- Lever that lowers a plough arm, and stops it when it is down.
- Datum: the arm's hinge, with the plough stowed; x toward the blade, z up. Lowering turns it 48°.
- Hinge hub: 26 outside, 40 long, held in this part.
- Arm: steel tube 40 wide, its top face at z = -34, from x = 10 onward.
- Actuator pin: 10 diameter, at (-36.6, 82.2) when stowed, in a fork 9 wide inside.
- Fixed stop pin: 16 diameter, at (51, 44.7). It must carry the arm when fully down.
- Side plates 41 apart.
- Frame tube behind the hinge: front face at x = -35, top at z = 25.
- Loads: 3.4 kN from the actuator; 495 N m about the hinge when a stone stops the blade, taken by the stop pin. The stone pushes with 1.16 kN, 425 below the hinge; at the blade's corner, 150 off the middle, it also twists the arm by 175 N m about the vertical.
- Soil, grit and damp.
- 1 a year.

The actuator's pin swings 24° to either side of upright on a 90 radius, so its lever stays between 82 and 90 over the whole stroke. A flat plate holds it: 8 mm S355, laser-cut, which leaves 0.5 each side in the 9 fork and welds to the steel arm.

The plate's blade-side edge is straight, and placed to land on the stop pin just as the arm reaches 48°. The stop's force then passes 57.6 from the hinge: 495 / 0.0576 = 8.6 kN. Above the hub, where the plate is 50 wide, this bends it by about 380 N m, or 380,000 / (8 x 50² / 6) = 114 MPa. Between hub and foot it is 46 wide and takes more, 1.16 x (425 - 13) = 480 N m, or 480,000 / (8 x 46² / 6) = 170 MPa in the 8 mm plate alone. S355 bears that.

A stone at the blade's corner also twists this neck by 175 N m. The 8 mm plate alone would take 175,000 / (0.3 x 46 x 8²) = 198 MPa of shear, where S355 yields at 205. So a doubler, cut from the same 8 mm sheet, lies on each face from the foot to the hub, 35 wide across the neck and 5 in from the plate's edges. 5 mm fillets join it to plate, hub and arm, and the neck then twists as a block of 35 x 24: 175,000 / (0.23 x 35 x 24²) = 38 MPa. The welds to the hub, 26 long on each doubler and 24 apart, take 175,000 / 24 / (26 x 3.5) = 80 MPa. Hub and arm reach 8 past the doublers on either side, which leaves room for the fillets.

A foot 71 long, and 24 wide over the 52 where the doublers stand, spreads the moment into the arm's top face. The hub goes in a 26.2 hole through plate and doublers. The pin's hole is drilled and reamed to 10.1, for a close fit on a pin that takes load both ways. Zinc after welding keeps rust off; the fillets run right round the doublers, the hub and the foot, so that no damp or plating acid gets behind them.

The part in CadQuery (millimetres):

```python
"""Plough horn, drawn flat: the origin is on the hinge's axis, x points toward the blade, y is up (the brief's z) and z runs through the thickness."""

from math import cos, radians, sin
import cadquery as cq

PLOUGH_Z = 405
PLOUGH_DOWN = 48
HORN_R = 90
HORN_T = 8
PLOUGH_ARM = (40, 20)
PLOUGH_ARM_Z = 361
PLOUGH_HUB = 26
PIN_D = 10


def sind(angle):
    return sin(radians(angle))


def cosd(angle):
    return cos(radians(angle))


def slab(corners, thickness):
    """Extrudes an outline with corners (x, y) or (x, y, radius)."""
    body = cq.Workplane("XY").polyline([corner[:2] for corner in corners]).close().extrude(thickness)
    for x, y, radius in (corner for corner in corners if len(corner) > 2):
        body = body.edges("|Z").edges(cq.selectors.NearestToPointSelector((x, y, thickness / 2))).fillet(radius)
    return body


HORN = (-HORN_R * sind(PLOUGH_DOWN / 2), HORN_R * cosd(PLOUGH_DOWN / 2))
ARM_TOP = PLOUGH_ARM_Z + PLOUGH_ARM[1] / 2 - PLOUGH_Z
HORN_EDGE = (24, 14), (HORN[0] + 11, HORN[1] + 14)
DOUBLER = [(24, ARM_TOP), (76, ARM_TOP), (76, ARM_TOP + 8), (21, 10), (0, 0), (0, -18)]  # 5 inside the plate's edges, for a fillet weld; the hub's hole trims its upper end

plate = slab([(14, ARM_TOP), (85, ARM_TOP), (85, ARM_TOP + 8), (*HORN_EDGE[0], 20), (*HORN_EDGE[1], 11), (HORN[0] - 17, HORN[1] + 11, 11), (-22, -12, 16)], HORN_T)
doublers = slab(DOUBLER, 3 * HORN_T).translate((0, 0, -HORN_T))  # one on each face, against the twist from a stone at the blade's corner

horn = (
    plate.union(doublers)
    .faces(">Z")
    .workplane(origin=(0, 0, 0))
    .pushPoints([(0, 0)])
    .hole(PLOUGH_HUB + 0.2)
    .pushPoints([HORN])
    .hole(PIN_D + 0.1)
)

result = horn
```
